A small worm drive needs a housing that closes it, holds its grease and carries the motor. Measure from the worm wheel's axis, with depth from the joint face of the gearbox shell. The wheel is 23.6 mm across and fills depths 3.9 to 8.9. Its fixed 3 mm shaft ends at depth 14.9. The worm, 7 mm across and 10 mm long, crosses at y = 14.3, depth 6.4. The motor's face is at x = -17, with a 10 mm pilot and two M2.5 holes 16 mm apart, parallel to the wheel's axis. Its 2.3 mm shaft ends at x = 10.2. The shell offers two spigots, 4.4 mm across and 1.2 mm long, at (15.5, 6) and (-15.5, -6), bored for 2.2 mm screws. A disc of the gearbox, 21 mm across, turns at depths 0 to 1.6. Over the worm the shell is hollow, and on the motor's side of x = -13.4 it leaves 7.8 mm free beyond the joint face for the flange. At peak the worm sees 18 N along its axis and 6 N away from the wheel. Build 100,000 a year.

Wheel, worm and motor must keep their distances, so one piece holds all three. Acetal stays stable in grease and runs well against steel. It is moulded, with slides for the features that face sideways.

A round pot with 1.5 mm walls clears the wheel by about 0.5 mm, and a channel clears the worm by about 0.3 mm, so little grease is needed. A 6 mm pad in the floor stops the wheel with 0.2 mm of end play, and a 3.05 mm blind bore seats its shaft.

The motor bolts to a flange about 3 mm thick with a 10.1 mm recess for its pilot. The worm's 18 N goes through the motor into this flange.

Beyond the worm, a bush 4 mm long takes the shaft's tip. Its 2.45 mm bore leaves 0.15 mm of play. It doesn't fight the motor's own bearings, but it limits how far the worm can be pushed off the wheel. Two ears with sockets drop over the spigots and locate the cover.

The notch that lets the motor's upper screw pass leaves a gap in the channel's end wall, 5.4 mm wide and 1.1 mm deep at the joint face, where grease can get out. The shell's designer is asked for a tongue 5.2 mm wide and 1 mm high, as thick as the shell's end wall, that fills this notch to within 0.1 mm.

The hollow over the worm is also open at the motor's end, and the flange has to close it. One just high enough for the motor's upper screw would reach 4.8 mm past the joint face and leave 3 mm free above it, so this one reaches 7.6 mm. The shell has no wall over the channel's side toward the wheel. Its designer is asked for one 1.5 mm thick at y = 9.6, from x = -13.4 to the round housing of the gearbox and down to the joint face. A slit of about 0.5 mm stays between flange and shell, so the grease must be a stiff one, NLGI 2.

The model, in CadQuery:

```python
"""Gear cover. Houses worm and worm wheel in a fill of grease, carries the motor on its flange, and bears the tip of its shaft.
The wheel's axis is at x = 40, y = 0; the joint face is at z = -20.6, and depth runs toward -z."""

from math import asin, cos, degrees, pi, radians, tan
import cadquery as cq

DRAFT, LOW_DRAFT = 1.0, 0.6
SMALL_CLEAR = 2.6
SMALL_BOSS = 4.4
LEAD_IN = 0.4
WHEELBASE = 80.0
AXLE_X = WHEELBASE / 2
SHAFT_SEAT = 3.05
MAIN_SHAFT = (-35.5, 50.0)
END_PLAY = 0.2
MODULE = 0.5
WORM_WHEEL_TEETH = 45
GEARBOX_R = 13.9
RING_END = -20.6
WORM_Z = -27.0
WORM_WHEEL_W = 5.0
WORM_PITCH_D = 6.0
LEAD_ANGLE = degrees(asin(MODULE / WORM_PITCH_D))
WORM_LEAD = pi * MODULE / cos(radians(LEAD_ANGLE))
WORM_WHEEL_R = WORM_WHEEL_TEETH * WORM_LEAD / (2 * pi)
WORM_Y = WORM_WHEEL_R + WORM_PITCH_D / 2
CHANNEL, GEAR_WALL, EAR_T, EAR_SPIGOT = 3.8, 1.5, 3.0, 1.2
GEAR_SCREWS = ((AXLE_X + 15.5, 6.0), (AXLE_X - 15.5, -6.0))
MOTOR_X = AXLE_X - 17
MOTOR_SHAFT = 2.3
MOTOR_PILOT = 10.0
MOTOR_HOLES = 16.0
FLANGE_T = 3.0
FLANGE_RISE = 7.6  # past the joint face, to close the hollow over the worm; the shell leaves 7.8 there
WORM_ROOM, TIP_BUSH_D, TIP_BUSH_L, TIP_PLAY = 6.2, 5.6, 4.0, 0.15  # past the worm, the motor's shaft runs in a bush of the gear cover


def lean(height, draft=DRAFT):
    return abs(height) * tan(radians(draft))


def cone(d, z0, z1, draft=DRAFT):
    """Round boss or cored hole on the wheel's axis, d across at z0 and narrowing toward z1."""
    solid = cq.Solid.makeCone(
        d / 2,
        d / 2 - lean(z1 - z0, draft),
        abs(z1 - z0),
        pnt=cq.Vector(AXLE_X, 0, z0),
        dir=cq.Vector(0, 0, 1 if z1 > z0 else -1),
    )
    return cq.Workplane(obj=solid)


def pegs(points, d, z0, z1):
    """Straight round bosses or holes from z0 to z1."""
    return cq.Workplane("XY", origin=(0, 0, z0)).pushPoints(points).circle(d / 2).extrude(z1 - z0)


def channel(grow, start, depth):
    """The room along the worm, from x = start, narrowing from the joint face down to depth."""
    stop = AXLE_X + WORM_ROOM + grow
    return (
        cq.Workplane("XY", origin=((start + stop) / 2, WORM_Y, RING_END))
        .rect(stop - start, 2 * (CHANNEL + grow))
        .extrude(depth - RING_END, taper=LOW_DRAFT)
    )


drive, end, face = [(AXLE_X, 0)], WORM_Z - CHANNEL, MOTOR_X + FLANGE_T
flange_low, flange_top = WORM_Z - MOTOR_HOLES / 2 - 3.2, RING_END + FLANGE_RISE
wheel_face = WORM_Z - WORM_WHEEL_W / 2 - END_PLAY

# draft on the face under the screw heads
flange_profile = (
    cq.Workplane("XZ")
    .polyline([
        (MOTOR_X, flange_low),
        (face + 0.1 - lean(RING_END - flange_low, LOW_DRAFT), flange_low),
        (face + 0.1, RING_END),
        (face + 0.1 - lean(flange_top - RING_END, LOW_DRAFT), flange_top),
        (MOTOR_X, flange_top),
    ])
    .close()
    .extrude(40, both=True)
)
cover = (
    cq.Workplane("YZ", origin=(MOTOR_X, WORM_Y, (flange_low + flange_top) / 2))
    .rect(17, flange_top - flange_low)
    .extrude(FLANGE_T + 0.2)
    .edges("|X")
    .fillet(6)
    .intersect(flange_profile)
)

tip_bush = cq.Solid.makeCone(
    TIP_BUSH_D / 2,
    TIP_BUSH_D / 2 - lean(TIP_BUSH_L),
    TIP_BUSH_L,
    pnt=cq.Vector(AXLE_X + WORM_ROOM, WORM_Y, WORM_Z),
    dir=cq.Vector(1, 0, 0),
)
cover = (
    cover
    .union(cone(2 * GEARBOX_R, RING_END, end - GEAR_WALL))
    .union(channel(GEAR_WALL + 0.1, face - 1, end - GEAR_WALL))
    .union(pegs(GEAR_SCREWS, SMALL_BOSS + 3, RING_END, RING_END - EAR_T))
    .union(cone(7, end - GEAR_WALL, MAIN_SHAFT[0] - 1.4))
    .union(cq.Workplane(obj=tip_bush))
)

# way for the motor's screw, to be filled by a tongue of the shell
screw_way = cq.Workplane("XY", origin=(AXLE_X + 7, WORM_Y, RING_END)).rect(4, 5.4).extrude(-1.1)
cover = (
    cover
    .cut(cone(2 * (GEARBOX_R - GEAR_WALL), RING_END, end))
    .cut(channel(0.1, face + 0.1, end))
    .cut(screw_way)
)

tip_bore = (
    cq.Workplane("YZ", origin=(AXLE_X + WORM_ROOM - 0.5, WORM_Y, WORM_Z))
    .circle((MOTOR_SHAFT + TIP_PLAY) / 2)
    .extrude(TIP_BUSH_L + 1)
)
cover = (
    cover
    .union(pegs(drive, 6, end, wheel_face))
    .cut(pegs(drive, SHAFT_SEAT, WORM_Z, MAIN_SHAFT[0] - 0.2))
    .cut(cone(SHAFT_SEAT + 2 * LEAD_IN, wheel_face, wheel_face - LEAD_IN, 45))
    .cut(tip_bore)
    .cut(pegs(GEAR_SCREWS, SMALL_BOSS + 0.15, RING_END, RING_END - EAR_SPIGOT))
    .cut(pegs(GEAR_SCREWS, SMALL_CLEAR, RING_END, RING_END - EAR_T))
)

motor = cq.Workplane("YZ", origin=(MOTOR_X, WORM_Y, WORM_Z))
for z, d, depth in ((0, MOTOR_PILOT + 0.1, 2), (0, 2 * CHANNEL - 0.2, FLANGE_T + 0.3), (MOTOR_HOLES / 2, 2.7, FLANGE_T + 0.2),
                    (-MOTOR_HOLES / 2, 2.7, FLANGE_T + 0.2)):
    cover = cover.cut(motor.center(0, z).circle(d / 2).extrude(depth))

result = cover
```
